Behind the equipment box of a ground robot, a 10 kg drone with feet 350 mm square lands on this surface, outdoors and among splashes of decontaminant; five a year. It rests on two supports, each 600 mm long and lying across the robot: a 35 mm wide flange with M6 screws and, 443 mm behind that screw line, a 30 mm beam with M8 screws, each pair 400 mm apart. Its top lies level with the box's lid, whose rear edge is 20 mm ahead of the front screws and swings upward, and a stop button's housing stands 539 mm behind them.

The drone wants as much flat area as there is room for. I run the sheet from 14 mm ahead of the front screws to 530 mm behind them. That is 544 mm long, with 6 mm free at the lid and 9 mm at the stop button. At 730 mm wide it stands 65 mm over each end of the supports.

A single 3 mm sheet of 5052 is enough. Take 100 N at mid-span on a 350 mm wide strip: the moment is 11 N m, the stress 21 MPa and the sag about 3 mm. A hard landing at twice that load is still far below yield. Folded edges would cut the sag, but the drone doesn't need it, and a flat sheet comes straight off the laser.

It has only four holes, two of 6.6 and two of 9 mm. The corners are rounded at 8 mm, and it is powder coated.

The model, in FreeCAD:

```python
"""Deck. x runs forward, with the front screws at x = -467; z = 0 is the sheet's underside."""

import FreeCAD as App
import Part
from FreeCAD import Vector

CLEAR = {3: 3.4, 4: 4.5, 5: 5.5, 6: 6.6, 8: 9, 10: 11}
RAIL_Y = 200
RAIL_X = (-680, 515)
DECK_X = (-997, -453)
DECK_W = 730
DECK_T = 3
DECK_BOLT_X = -467
PIVOT_REACH = 22
STRUT_RUN = 208


def drill(shape, places, d, depth):
    """Holes that go down from each place."""
    return shape.cut([Part.makeCylinder(d / 2, depth, place, Vector(0, 0, -1)) for place in places])


def panel(xs, ys, radius, thickness):
    sheet = Part.makeBox(xs[1] - xs[0], ys[1] - ys[0], thickness, Vector(xs[0], ys[0], 0))
    corners = [e for e in sheet.Edges if e.BoundBox.ZLength > thickness / 2]
    return sheet.makeFillet(radius, corners)


def about(size, centre=0):
    return centre - size / 2, centre + size / 2


LOW_PIVOT_X = RAIL_X[0] - PIVOT_REACH
HIGH_PIVOT_X = LOW_PIVOT_X - STRUT_RUN

deck = panel(DECK_X, about(DECK_W), 8, DECK_T)
deck = drill(deck, [Vector(HIGH_PIVOT_X, y, DECK_T) for y in (-RAIL_Y, RAIL_Y)], CLEAR[8], DECK_T)
deck = drill(deck, [Vector(DECK_BOLT_X, y, DECK_T) for y in (-RAIL_Y, RAIL_Y)], CLEAR[6], DECK_T)

result = deck
Part.show(result)
```
